This is the rear half of the cap over a toy robot's left shoulder, 50,000 a year. From the centre of the shoulder's 13.5 mm radius dome, with x outward, y up along the arm and z forward, it meets the front half at z = 0, where the outline runs from y = 15.7 to -14.9 and out to x = 12.6; the front half brings a 4.6 mm screw boss that ends at x = 1.3, z = -5.35, and a 1.6 mm peg, 2 long, at x = 3, y = 12.4. Round that boss swings an arm link, 9.2 mm wide and 4 thick, centred on z = 0, through 60° outward from straight down, between fork prongs whose rear face is at z = -4.1; 25 N at the hand, 72 mm away, must be stopped at both ends of the swing by the two halves together.

The stop load sets the inside. 25 N at 72 mm is 1.8 N m, and the link meets the cap about 12 mm from the pivot at one end and 8 at the other, so up to 225 N, half of it on this piece. A bare 1.6 mm shell edge would be a poor stop, so blocks about 2.4 mm thick stand where the link's flanks arrive at 0° and 60°. The slot between them is 2.2 mm deep on this side, 0.2 more than half the link.

It is an ABS moulding, drawn straight back from the seam. A 7.2 mm sleeve reaches forward to z = -4.15, just behind the fork, and takes the front half's boss 1.2 mm deep, so the pivot is held at both ends. The screw's head sits in a well behind a 1.6 mm floor. Two ribs, 1.2 mm thick, tie the sleeve to the skin. The peg's hole keeps the halves from turning about the single screw. Toward the body the shell is cut away, where the dome shows.

The part in build123d (millimetres):

```python
"""Left cap back."""

import math
from collections import namedtuple
from functools import cache
from build123d import *

Form = namedtuple("Form", "rim depth full crown pads", defaults=[()])


def behind(form, depth=None):
    """The same form on the other side of the seam."""
    return form._replace(depth=-(depth or form.depth))


def rect(x0, x1, y0, y1, r=0):
    return [(x0, y0, r), (x1, y0, r), (x1, y1, r), (x0, y1, r)]


def lean(height, angle):
    return abs(height) * math.tan(math.radians(angle))


SHOULDER_TILT = 11.5
ARM_ANGLE = 30
SPREAD = 60
WALL = 1.6
DRAFT = 1.5
RIB_DRAFT = 0.6
PLAY = 0.2
PIVOT_PLAY = 0.1
LEAD = 0.3
DOWEL_D, DOWEL_L = 1.6, 2  # the pegs that clock a pair of shells
SCREW_D = 2.3
SCREW_HOLE = 2.5
BOSS_D, TUBE_D, WELL_D, FLOOR, NEST = 2 * SCREW_D, 7.2, 4.8, 1.6, 1.2
SOCKET = [(0, -9.2), (10.6, -9.5, 0.6), (12.4, -12), (15.4, -14.4, 4), (16.6, -19, 8), (16.6, -24), (0, -24)]  # radius, place on the shoulder's axis
CAP_FRONT = Form([(0, 15.7), (5.2, 14.7), (8.6, 11), (9.9, 5), (10, -2), (9.8, -8), (8.3, -12), (5.2, -14.3), (0, -14.9), (-5, -14.1),
                  (-10.5, -9.5), (-13.5, 0), (-10.8, 9), (-5.5, 14)], 13.8, 2.3, (1.3, 0, 1.2, 2), [(rect(1, 12.6, -8.6, 8.6, 2.2), 6.5, 1.8)])
CAP_BACK, CAP_RIB_T, CAP_PEG = behind(CAP_FRONT), 1.2, (3, 12.4)
CAP_EDGE = [(-8, 18), (-2.4, 4, 18), (-2.4, -5, 14), (-8.5, -17)]  # where the pink cap ends on the dark dome
SPREAD_X = 1.3
ARM_LINK_T = 4
ARM_LINK_W = 9.2
FORK_T = 2


def inset(points, by, mitre=False):
    """The points of a closed outline, moved inward."""
    ring = [Vector(p[0], p[1]) for p in points]
    turn = math.copysign(1, sum(a.cross(b).Z for a, b in zip(ring, ring[1:] + ring[:1])))
    moved = []
    for a, p, b in zip(ring[-1:] + ring, ring, ring[1:] + ring[:1]):
        n1, n2 = (Vector(0, 0, turn).cross(e.normalized()) for e in (p - a, b - p))
        way = (n1 + n2) / (1 + n1.dot(n2)) if mitre else (n1 * (b - p).length + n2 * (p - a).length).normalized()
        moved.append(p + way * by)
    return moved


def smooth(points, z, like):
    """A closed curve through the points, paced like another outline."""
    steps = [0]
    for a, b in zip(like, like[1:] + like[:1]):
        steps.append(steps[-1] + math.dist(a[:2], b[:2]))
    return Wire([Edge.make_spline([Vector(p.X, p.Y, z) for p in points], periodic=True, parameters=steps)])


def cornered(corners, z=0, shrink=0):
    """A closed outline of straights through corners (x, y) or (x, y, radius)."""
    ring = [p + Vector(0, 0, z) for p in inset(corners, shrink, mitre=True)]
    turn = sum(a.cross(b).Z for a, b in zip(ring, ring[1:] + ring[:1]))
    bends = []
    for a, p, b, corner in zip(ring[-1:] + ring, ring, ring[1:] + ring[:1], corners):
        if len(corner) < 3 or not corner[2]:
            bends.append([p])
            continue
        u, v = (a - p).normalized(), (b - p).normalized()
        r = max(corner[2] + shrink * math.copysign(1, u.cross(v).Z * turn), 0.15)
        half = math.acos(u.dot(v)) / 2
        bends.append([p + u * (r / math.tan(half)), p + (u + v).normalized() * (r / math.sin(half) - r), p + v * (r / math.tan(half))])
    edges = []
    for bend, following in zip(bends, bends[1:] + bends[:1]):
        edges += [Edge.make_three_point_arc(*bend)] if len(bend) > 1 else []
        edges.append(Edge.make_line(bend[-1], following[0]))
    return Wire(edges)


def prism(corners, z0, z1, draft=RIB_DRAFT, shrink=0):
    """The outline at z0, drawn to z1; it narrows by the draft, or widens if that is negative."""
    if not draft:
        return Solid.extrude(Face(cornered(corners, z0, shrink)), (0, 0, z1 - z0))
    return Solid.make_loft([cornered(corners, z0, shrink), cornered(corners, z1, shrink + lean(z1 - z0, draft))], ruled=True)


def rib(corners, z, side, length=50):
    """A rib that ends at z and thickens toward the wall on that side."""
    return prism(corners, z, z + side * length, -RIB_DRAFT)


def notch(corners, depth, shrink=0):
    """A cut from the seam to that depth."""
    return prism(corners, -math.copysign(2, depth), depth, shrink=shrink - lean(2, RIB_DRAFT))


def turned(profile, at=(0, 0, 0), way=(0, 0, 1)):
    """A profile of (radius, height), revolved about the axis through at."""
    solid = Solid.revolve(Plane.XZ * Face(cornered(profile)), 360, Axis.Z)
    return Plane(at, z_dir=way) * Rot(0, 0, 37) * solid


def rod(d, start, end, at=(0, 0, 0), way=(0, 0, 1), draft=0):
    return turned([(0, start), (d / 2, start), (d / 2 - lean(end - start, draft), end), (0, end)], at, way)


def bore(d, start, end, at=(0, 0, 0), way=(0, 0, 1), through=False, lead=LEAD):
    """A hole with a lead-in at its start, and at its end too if it runs through."""
    inward = math.copysign(1, end - start)
    mouth = lambda z, s: [(0, z - s * 0.1), (d / 2 + lead + 0.1, z - s * 0.1), (d / 2, z + s * lead)]
    return turned([*mouth(start, inward), *(mouth(end, -inward)[::-1] if through else [(d / 2, end), (0, end)])], at, way)


def beyond(z, side):
    """All that lies on that side of the height z."""
    return prism(rect(-200, 200, -200, 200), z, z + side * 200, 0)


def side_of(form):
    return 1 if form.depth > 0 else -1


def pillow(form, wall=0, draft=DRAFT):
    """The form's smooth body, that far under its skin; it starts 1 beyond the seam."""
    side, (cx, cy, a, b) = side_of(form), form.crown
    wide, high = (max(abs(p[k] - c) for p in form.rim) for k, c in enumerate((cx, cy)))
    ways = [((p[0] - cx) / wide, (p[1] - cy) / high) for p in form.rim]
    crown = [Vector(cx, cy) + Vector(a * u, b * v) / (abs(u) ** 3 + abs(v) ** 3) ** (1 / 3) for u, v in ways]
    run = (wide - a + high - b) / 2
    fine = [(1 - math.cos(t) ** (2 / form.full), math.sin(t) ** (2 / form.full)) for t in (math.pi / 4 * (1 - math.cos(math.pi * k / 400)) for k in range(401))]
    along = [0]
    for p, q in zip(fine, fine[1:]):
        along.append(along[-1] + math.hypot((q[0] - p[0]) * run, (q[1] - p[1]) * form.depth))
    sections = []
    for k in range(11):
        inward, up = fine[min(range(401), key=lambda i: abs(along[i] - along[-1] * k / 10))]
        height = up * (abs(form.depth) + 1 - wall)
        rim = inset(form.rim, wall + lean(up * form.depth, draft))
        sections.append(smooth([p + (q - p) * inward for p, q in zip(rim, crown)], side * (height - 1), form.rim))
    return Solid.make_loft(sections)


def block(corners, z0, z1, edge, shrink=0):
    """A drafted pad whose far edge is rounded."""
    solid = prism(corners, z0, z1, DRAFT, shrink)
    top = solid.faces().sort_by(Axis.Z)[-1 if z1 > z0 else 0]
    return solid.fillet(edge, top.edges()) if edge > 0.25 else solid


def bodies(form, wall=0):
    """The form with its pads, that far under the skin."""
    side = side_of(form)
    return [pillow(form, wall), *(block(corners, -side * 1.5, side * (depth - wall), edge - wall, wall) for corners, depth, edge in form.pads)]


def half_shell(form, wall=WALL):
    skin = bodies(form)
    whole = skin[0].fuse(*skin[1:]) if form.pads else skin[0]
    return whole.cut(beyond(0, -side_of(form))).cut(*bodies(form, wall))


def within(form, features, wall=WALL):
    """Ribs and bosses, ended inside the form's wall."""
    outside = beyond(-0.5 * side_of(form), side_of(form)).cut(*bodies(form, wall / 2))
    return [solid for feature in features for solid in Compound([feature]).cut(outside).solids()]


def tube(x, y, z, side=-1, nest=NEST, length=60):
    """The sleeve round a screw well; the boss of the other piece nests in its end."""
    return rod(TUBE_D, -nest, length, (x, y, z), (0, 0, side), -RIB_DRAFT)


def well(x, y, z, side=-1, nest=NEST, length=60):
    r, hole = WELL_D / 2, SCREW_HOLE / 2
    mouth = [(0, -nest - 0.1), (BOSS_D / 2 + 0.25, -nest - 0.1), (BOSS_D / 2 + 0.1, 0), (hole, 0)] if nest else [(0, -0.1), (hole, -0.1)]
    return turned([*mouth, (hole, FLOOR), (r, FLOOR), (r + lean(length, RIB_DRAFT), length), (0, length)], (x, y, z), (0, 0, side))


def peg_hole(x, y, z=0, d=DOWEL_D, depth=DOWEL_L + 0.4):
    return bore(d + PIVOT_PLAY, 0, -depth, (x, y, z), lead=0.2)


def peg_post(x, y, side, z=0, d=DOWEL_D + 2.2):
    return rod(d, 0, 20, (x, y, z), (0, 0, side), -RIB_DRAFT)


def cap_openings(side):
    half = ARM_LINK_W / 2 + 0.03
    far = [(Rot(0, 0, SPREAD) * Pos(half, y)).position for y in (-20, 0)]
    slot = [(SPREAD_X - half, 0), (SPREAD_X - half, -20), (SPREAD_X + 14, -22), *((SPREAD_X + p.X, p.Y) for p in far)]
    clear = Rot(0, 0, SHOULDER_TILT - ARM_ANGLE) * notch(rect(-30, SOCKET[0][1] + 0.3, -20, 20), side * 20)
    return [notch([*CAP_EDGE, (-30, -17), (-30, 18)], side * 16, -0.03), prism(slot, -ARM_LINK_T / 2 - PLAY, ARM_LINK_T / 2 + PLAY, 0), clear]


def cap_post():
    return SPREAD_X, 0, -ARM_LINK_T / 2 - FORK_T - 0.15 - NEST


def cap_ribs(side):
    """They tie the pivot to the wall that stops the spread, clear of the fork."""
    z, half = side * (0.4 - cap_post()[2] - NEST), CAP_RIB_T / 2
    return [rib(rect(SPREAD_X - half, SPREAD_X + half, -17, 17), z, side), rib(rect(SPREAD_X, 14, -half, half), z + side * 0.2, side)]


def cap_stops(side):
    """Blocks that widen the wall where the link meets it, at each end of the spread."""
    half = ARM_LINK_W / 2
    return [Pos(SPREAD_X, 0) * Rot(0, 0, angle) * rib(rect(s * (half - 0.5), s * (half + 2.4), -18, -start), 0, side) for s, angle, start in ((-1, 0, 9.6), (1, SPREAD, 6.2))]


@cache
def make_left_cap_back():
    with BuildPart() as cap:
        add(half_shell(CAP_BACK))
        add(within(CAP_BACK, cap_stops(-1)))
        add(cap_openings(-1), mode=Mode.SUBTRACT)
        add(within(CAP_BACK, [tube(*cap_post()), *cap_ribs(-1), peg_post(*CAP_PEG, -1)]))
        add([well(*cap_post()), peg_hole(*CAP_PEG)], mode=Mode.SUBTRACT)
    return cap.part


result = make_left_cap_back()
```
